One pin design is to serve three places in a pair of hand shears, so 90,000 are needed a year. It is the hinge of the moving handle, the pivot of the drive pawl and the stop of the open blade, always in 5 mm bores, through stacks 21.7, 21.9 and 22.0 mm wide. The worst load is at the pawl: 2.37 kN, passed from two pawl legs centred 6.8 mm either side of the middle to handle walls centred 9.6 mm either side. At the stop a round recess of 7.7 mm surrounds the bore in front. The pin goes in from the front, must stay in on a wet and gritty site and come out for repair, and may stand 4 mm proud at each side.

Each side carries 1,185 N over an offset of 2.8 mm. That bends a 4.95 mm pin to 1,185 x 2.8 / 11.9 = 279 MPa, and shear is 62 MPa. Strength is ample, so hardness is chosen for wear: 42CrMo4 at 48 HRC, with the shank ground and the pin blackened.

The head is 7.3 mm across, to fit the recess, and 1.5 mm high. It is small enough to be upset in one blow. At the other end a 4 mm groove takes a standard retaining ring, which comes off for repair.

There are 22.4 mm from head to groove, which spans the widest stack with 0.4 mm to spare. That lets one length serve all three places. The groove is rolled, and the end has a small chamfer-like rounding to lead the pin in.

The part in CadQuery (millimetres):

```python
"""Pin."""

import cadquery as cq

PIN_D = 4.95
PIN_HEAD_D = 7.3
PIN_HEAD_H = 1.5
PIN_GRIP = 22.4
PIN_END = 2.2
CLIP_GROOVE = 4
CLIP_T = 0.7

r, groove, end = PIN_D / 2, -PIN_GRIP - CLIP_T - 0.05, -PIN_GRIP - PIN_END

result = (
    cq.Workplane("XZ")
    .polyline([
        (0, PIN_HEAD_H),
        (PIN_HEAD_D / 2, PIN_HEAD_H),
        (PIN_HEAD_D / 2, 0),
        (r, 0),
        (r, -PIN_GRIP),
        (CLIP_GROOVE / 2, -PIN_GRIP),
        (CLIP_GROOVE / 2, groove),
        (r, groove),
        (r, end),
        (0, end),
    ])
    .close()
    .revolve(360, (0, 0), (0, 1))
    .faces(">Z").edges().fillet(0.6)
    .faces("<Z").edges().fillet(0.4)
)
```
